Terminal for a small high-voltage transformer: it joins the winding wires to the circuit board and holds the bobbin on it. One ionizing bar holds two transformers with seven terminals each, 42,000 a year in all.

Heights are from the board's underside. The board is 1 mm thick with 1.0 mm plated holes, at a pitch of 2 mm. The bobbin's plastic shelf, which will be moulded round the terminals, spans 2.0 to 3.5 mm. Between shelf and board, enamelled wire of 0.06 to 0.28 mm is wrapped round the terminal and dip-soldered. Below the board there are 2.5 mm to the floor of the case.

The terminal must not pull out of the shelf while wire is wound under tension or while hot solder softens the plastic. Later everything is potted in epoxy.

Hot solder and wire tension both try to draw the terminal out of a shelf only 1.5 mm thick, so it needs an anchor and not just friction. I cold head it from 0.8 mm C260 brass wire and tin it for soldering.

The anchor is a head, 1.2 mm in diameter and 0.3 mm thick, buried in the middle of the shelf with 0.6 mm of plastic above and below. At 2 mm pitch, 0.8 mm of plastic remains between neighbouring heads. The head uses 0.7 mm of wire, less than one diameter, so one blow is enough.

The shank is 3.8 mm long. It leaves the shelf, gives 1 mm for the wrapped wire, passes the board and ends 1.2 mm below it. That is enough for a solder fillet and stays 1.3 mm off the floor. In the 1.0 mm hole it has 0.1 mm all round, so seven terminals enter together.

The model, in OpenSCAD:

```openscad
// Bobbin pin; z = 0 on the underside of its head, 2.6 mm above the board's underside, and the shank points down.

$fn = 96;

eps = 0.01;

GENERATOR_BOARD = 1;
GENERATOR_Z = 47.5;
GENERATOR_TOP = GENERATOR_Z + GENERATOR_BOARD;
LEAD_TAIL = 1.2;
CHEEK_SIZE = [11.4, 10.8];
SHELF_SIZE = [6.5, 13, 1.5];
SHELF_Z = -2.9;
TERMINAL_D = 0.8;
TERMINAL_HEAD_D = 1.2;
TERMINAL_HEAD = 0.3;
CORE_Z = GENERATOR_TOP + CHEEK_SIZE[1] / 2;
TERMINAL_Z = SHELF_Z - (SHELF_SIZE[2] + TERMINAL_HEAD) / 2;  // the heads are moulded into the middle of the shelves
TERMINAL_LENGTH = CORE_Z + TERMINAL_Z - GENERATOR_Z + LEAD_TAIL;

module pin() {
    cylinder(d = TERMINAL_HEAD_D, h = TERMINAL_HEAD);
    translate([0, 0, -TERMINAL_LENGTH])
        cylinder(d = TERMINAL_D, h = TERMINAL_LENGTH + eps);
}

pin();
```
